Design the front half of the left elbow shell for a child's robot. It joins the upper-arm sleeve to the forearm and houses the elbow servo. Origin on the elbow axis in the mid-plane; x outward, z up, y forward.

The sleeve has a 2.2 wall and ends on an arc through (−40, 52), (0, 30) and (40, 60). Its two 6 mm bosses at (±11, 52) end 1.6 before the mid-plane and take 2.9 mm screws from behind. A rear half, which holds the servo's screws, closes the shell.

The servo is 20 wide, from z −9.5 to 24.5, with its front face at y 11 and a 16 mm horn 3.5 high. A steel clevis leg turns with the horn at y 14.5 to 16.5: 18 wide at the axis, 11 beyond z −15, its web 25 below the axis, with nuts 6.3 across and 1.5 high on top of it at y ±6. Opposite, a 5 mm finger reaches 14. It swings 43° each way from straight down and must stop there, with up to 2 N m on this half. The forearm closes round the elbow in a bowl of radius 26.1.

Finger gaps stay under 5. Yearly: 1,000.

The shell has to look like one smooth joint and still let a steel clevis swing out of it. A ball of 25.5 mm radius fills the forearm's bowl with 0.6 mm of play, and only a notch is open for the clevis. Small pointed lips at the notch's ends narrow the gap that opens there when the elbow is fully bent or straight.

It is an ABS moulding, 2.2 mm thick where it shows, but for the lips' points, which thin to 1.3 mm to pass over the clevis's web. Above the joint line it steps in to a 1.6 mm spigot inside the sleeve. Cups of 6.5 mm bore take the sleeve's bosses, so the sleeve's screws clamp the elbow as well.

Two notched ribs, 5 and 22 mm above the axis, hold the servo's sides; the upper one also presses on its face. Beside the horn there is no room for that. Stop blocks between radii of 11.3 and 14.3 mm catch the clevis's edge and its finger together. 2 N m then gives roughly 90 N on each, about 16 MPa at most.

CAD program (FreeCAD, mm):

```python
"""Elbow front left. Drawn about the shoulder's axis: the elbow's axis lies at z = -110, and the front looks to -y."""

import math
import FreeCAD as App
import Part
from FreeCAD import Vector

# height, half width, depth to the front and rear, and fullness of each row
ARM = [
    (-135, 5, 5, 2), (-133, 11, 11, 2), (-130, 15.8, 15.8, 2), (-125, 20.6, 20.6, 2), (-118, 24.2, 24.2, 2), (-110, 25.5, 25.5, 2), (-102, 24.2, 24.2, 2), (-94, 21, 21, 2), (-87, 20.5, 21, 2), (-76, 24, 25, 2.05),
    (-62, 27, 28, 2.1), (-36, 28.5, 29, 2.5), (-20, 27.5, 29, 2.7), (0, 28.5, 30, 3), (11, 26.5, 29.5, 2.9), (19, 21.5, 27, 2.6), (24, 15.5, 22.5, 2.5), (27, 9.5, 16, 2.4), (28.5, 3, 6, 2)]
ARM_WALL = 2.2
RIB = 1.4
DRAFT = 0.7
SLOPE = math.tan(math.radians(DRAFT))
SEAM, GLUE = 0.3, 0.2  # head, torso, arms and hands are moulded as front and rear, with a seam down each side
LINING = 2
UPPER_LENGTH = 110
ELBOW_RANGE = (0, 80)
ARM_OVERRUN = 3
TAP_CLEAR = 3.3
BOSS_D = 6
SHEET = 2
SMALL = dict(width=20, nose=9.5, thick=22)
HORN_HIGH = 3.5
GUARD_PLAY = 0.4  # what the lips keep clear of the clevis's web at the hard stops
STOP_FINGER = 5
STOP_WALL = 3
ELBOW_STOP = (14, 14.3)
CRADLE_DEEP = 6
LEAD_IN = 0.6
ELBOW_RIBS = (5, 22)
ARM_SCREWS = ((-11, -58), (11, -58))
SPIGOT_TOP = -48
SLEEVE_END = ((-40, -58), (0, -80), (40, -50))
CLEVIS_TURN = 40
CLEVIS_WEB = 25
CLEVIS_WIDE = 11
CLEVIS_EYE = 9
NOTCH_LIP = (12, 0.7, 15)  # a pointed lip at each end of the notch keeps the gap to the forearm under 5: half its width, its length there, and the slope of its edges
FRONT = Vector(0, -1, 0)


def even(rows, count):
    """Rows at even steps, on curves that pass through the given ones and never overshoot them."""
    steps = [math.hypot(b[0] - a[0], max(abs(v - u) for u, v in zip(a[1:3], b[1:3]))) for a, b in zip(rows, rows[1:])]
    rates = [[(v - u) / h for u, v in zip(a, b)] for a, b, h in zip(rows, rows[1:], steps)]
    slopes = [rates[0], *([2 * p * q / (p + q) if p * q > 0 else 0 for p, q in zip(a, b)] for a, b in zip(rates, rates[1:])), rates[-1]]
    for i in range(count):
        s, k = i * sum(steps) / (count - 1), 0
        while k < len(steps) - 1 and s > steps[k]:
            s, k = s - steps[k], k + 1
        t, h = s / steps[k], steps[k]
        yield [(1 + 2 * t) * (1 - t) ** 2 * a + t * (1 - t) ** 2 * h * p + t * t * (3 - 2 * t) * b + t * t * (t - 1) * h * q for a, b, p, q in zip(rows[k], rows[k + 1], slopes[k], slopes[k + 1])]


RING, SIDE_POINTS = 24, (6, 18)


def ring(z, half, deep, full):
    """Points round one row, from the middle of the back. A row leans in from its widest line, for draft."""
    points = []
    for k in range(RING):
        s, c = math.sin(2 * math.pi * k / RING), math.cos(2 * math.pi * k / RING)
        r = (abs(s) ** full + abs(c) ** full) ** (-1 / full)
        y = deep * r * c
        points.append(Vector((SLOPE * abs(y) - half) * r * s, y, z))
    return points


def spline(points, first, last):
    """The cubic spline through the points, one unit of parameter apart, with the given derivatives at its ends."""
    n = len(points) - 1
    sums = [points[0] * 3 + first, *[p * 6 for p in points[1:-1]], points[-1] * 3 - last]
    weights = [2.0] + [4.0] * (n - 1) + [2.0]
    for i in range(1, n + 1):
        sums[i] = sums[i] - sums[i - 1] * (1 / weights[i - 1])
        weights[i] -= 1 / weights[i - 1]
    poles = [sums[n] * (1 / weights[n])]
    for i in range(n - 1, -1, -1):
        poles = [(sums[i] - poles[0]) * (1 / weights[i]), *poles]
    poles = [points[0], points[0] + first * (1 / 3), *poles[1:-1], points[-1] - last * (1 / 3), points[-1]]
    curve = Part.BSplineCurve()
    curve.buildFromPolesMultsKnots(poles, [4] + [1] * (n - 1) + [4], [float(i) for i in range(n + 1)], False, 3)
    return curve.toShape()


def hoop(points):
    a, b = SIDE_POINTS
    edges = []
    for side, way in ((points[a:b + 1], 1), (points[b:] + points[:a + 1], -1)):
        step = way * abs(side[1].y - side[0].y)
        edges.append(spline(side, Vector(SLOPE, -1, 0) * step, Vector(SLOPE, 1, 0) * step))
    return Part.Wire(edges)


def skin(rows, depth=0):
    """The smooth solid through the rows, or the one that lies an even depth under it."""
    grid = [ring(*row) for row in even(rows, 2 * len(rows) + 2)]

    def normal(i, k):
        along = Vector(0, k - RING / 2, 0) if k in SIDE_POINTS else grid[i][(k + 1) % RING] - grid[i][k - 1]
        return along.cross(grid[min(i + 1, len(grid) - 1)][k] - grid[max(i - 1, 0)][k]).normalize()

    run = [[grid[i][k] - normal(i, k) * depth for k in range(RING)] for i in range(len(grid))]
    for i, z in ((0, rows[0][0] + depth), (-1, rows[-1][0] - depth)):
        run[i] = [Vector(p.x, p.y, z) for p in run[i]]
    return Part.makeLoft([hoop(points) for points in run], True, False, False, 8)


def posts(places, y, d, long):
    """Cones of diameter d at that y, which widen toward the front."""
    return [Part.makeCone(d / 2, d / 2 + long * SLOPE, long, Vector(x, y, z), FRONT) for x, z in places]


def fan(angles, half_wide, height, long=60):
    """What a bar sweeps as it turns between two angles, counted from straight down, at a height toward the front."""
    ways = [Vector(-math.sin(math.radians(a)), 0, -math.cos(math.radians(a))) for a in (angles[0], sum(angles) / 2, angles[1])]
    first = Vector(-ways[0].z, 0, ways[0].x) * half_wide
    last = Vector(ways[2].z, 0, -ways[2].x) * half_wide
    corners = [last, last + ways[2] * long, ways[1] * (1.5 * long), first + ways[0] * long, first, last]
    return Part.makePolygon([p + FRONT * height for p in corners])


def drafted(angles, half_wide, start, end, angle=DRAFT):
    """A fan's prism that widens from its start, or narrows if the angle is negative."""
    wider = abs(end - start) * math.tan(math.radians(angle))
    return Part.makeLoft([fan(angles, half_wide, start), fan(angles, half_wide + wider, end)], True, True)


def to_stops(limits, turn):
    return (turn + limits[0] - ARM_OVERRUN, turn + limits[1] + ARM_OVERRUN)


CLEVIS_SWEEP = to_stops(ELBOW_RANGE, -CLEVIS_TURN)
AT_ELBOW = Vector(0, 0, -UPPER_LENGTH)


def stop_blocks(servo, eye, radius, sweep):
    """Two blocks round a fork's leg. Just past each limit, the leg's edge and the finger opposite land on them together, as a couple."""
    start, long = servo["thick"] / 2 + HORN_HIGH - 0.5, 14
    wider = long * SLOPE
    inner = radius - STOP_WALL
    blocks = Part.makeCone(radius, radius + wider, long, FRONT * start, FRONT)
    blocks = blocks.cut(Part.makeCone(inner, inner - wider, long, FRONT * start, FRONT))
    blocks = blocks.cut(drafted(sweep, eye + 0.02, start, start + long, -DRAFT))
    return blocks.cut(drafted([a + 180 for a in sweep], STOP_FINGER / 2 + 0.02, start, start + long, -DRAFT))


def rib(z, start, x=(-60, 60)):
    """A rib across a shell at height z, whose edge stands so far from the split."""
    root = RIB / 2 + 40 * SLOPE
    corners = [Vector(x[0], -y, z + dz) for y, dz in ((start, -RIB / 2), (start + 40, -root), (start + 40, root), (start, RIB / 2))]
    return Part.Face(Part.makePolygon(corners + corners[:1])).extrude(Vector(x[1] - x[0], 0, 0))


def cradle(servo, z):
    """A notched rib: its floor clamps the servo's face, and its cheeks take the torque off the screws. Beside the horn it has no floor."""
    side, face = servo["width"] / 2, servo["thick"] / 2
    mouth = face - CRADLE_DEEP
    cheek = [(side + 2 * LEAD_IN, mouth - LEAD_IN), (side + CRADLE_DEEP * SLOPE, mouth + LEAD_IN), (side, face)]
    if abs(z) < servo["nose"]:
        cheek[-1] = (side - 20 * SLOPE, face + 20)
    notch = [Vector(s * x, -y, z - 3) for s in (1, -1) for x, y in cheek[::s]]
    return rib(z, mouth).cut(Part.Face(Part.makePolygon(notch + notch[:1])).extrude(Vector(0, 0, 6)))


def under(arc, drop, fall=2 * SLOPE):
    """All below an arc across the arm, lowered by so much. It falls away from the split, for draft."""
    # starts 1 behind the split
    a, b, c = [Vector(x, 1, z - drop + fall) for x, z in arc]
    sides = Part.makePolygon([c, Vector(c.x, 1, -150), Vector(a.x, 1, -150), a])
    outline = Part.Wire([Part.Arc(a, b, c).toShape(), *sides.Edges])
    return Part.Face(outline).extrude(Vector(0, -1, -fall) * 51)


WEB = 1.6  # what the arm's screws clamp to each side of the split
SPIGOT_CUP = BOSS_D + 0.5  # the bore of the cups that the sleeve's bosses stand in
NOTCH_ROOF = SMALL["thick"] / 2 + HORN_HIGH + SHEET + 0.5


def clevis_notch():
    """What the clevis sweeps in the elbow's ball. At each end a lip reaches over its web, between its nuts."""
    (half, long, slope), below = NOTCH_LIP, -2
    wide = CLEVIS_WIDE / 2 + 0.5
    leg = drafted(CLEVIS_SWEEP, wide, NOTCH_ROOF, half)
    guard = CLEVIS_WEB - GUARD_PLAY
    web = drafted(CLEVIS_SWEEP, wide, below, half).cut(
        Part.makeCone(guard, guard - (half - below) * SLOPE, half - below, FRONT * below, FRONT))
    nuts = drafted(CLEVIS_SWEEP, wide - long, half, below, -slope)
    return leg.fuse([web, nuts])


def elbow_front():
    """Front of the pink elbow, flush with the sleeve. The sleeve's screws clamp its spigot, and the clevis leaves its ball by a notch."""
    corners = [Vector(-60, y, z) for y, z in (
        (-SEAM / 2, -140), (-SEAM / 2, SPIGOT_TOP + SEAM / 2 * SLOPE), (-60, SPIGOT_TOP + 60 * SLOPE), (-60, -140))]
    front = Part.Face(Part.makePolygon(corners + corners[:1])).extrude(Vector(120, 0, 0))
    body = skin(ARM).common(front)

    # room for the sleeve round the spigot
    sleeve = Part.makeBox(100, 55, 60, Vector(-50, -45, -95))
    sleeve = sleeve.cut(under(SLEEVE_END, SEAM)).cut(skin(ARM, ARM_WALL + GLUE))
    body = body.cut(sleeve)

    # the hollow, less the ribs, stops and cups that stand in it
    hollow = skin(ARM, ARM_WALL).common(under(SLEEVE_END, SEAM + LINING))
    hollow = hollow.fuse(skin(ARM, ARM_WALL + GLUE + WEB))
    inside = [cradle(SMALL, z).translated(AT_ELBOW) for z in ELBOW_RIBS]
    inside.append(stop_blocks(SMALL, CLEVIS_EYE, ELBOW_STOP[1], CLEVIS_SWEEP).translated(AT_ELBOW))
    inside += posts(ARM_SCREWS, 1, SPIGOT_CUP + 2 * RIB, 40)
    for shape in inside:
        hollow = hollow.cut(shape)
    body = body.cut(hollow)

    # cups and holes for the arm's screws
    for post in posts(ARM_SCREWS, 0, SPIGOT_CUP, 1):
        body = body.fuse(post)
    for bore in posts(ARM_SCREWS, -WEB, SPIGOT_CUP, 40):
        body = body.cut(bore)
    for x, z in ARM_SCREWS:
        body = body.cut(Part.makeCylinder(TAP_CLEAR / 2, WEB, Vector(x, 0, z), FRONT))

    rod = Part.makeCylinder(ELBOW_STOP[1] + 0.5, 60, Vector(0, 30, 0), FRONT)
    body = body.cut(clevis_notch().cut(rod).translated(AT_ELBOW))
    return body.removeSplitter()


result = elbow_front()
Part.show(result)
```
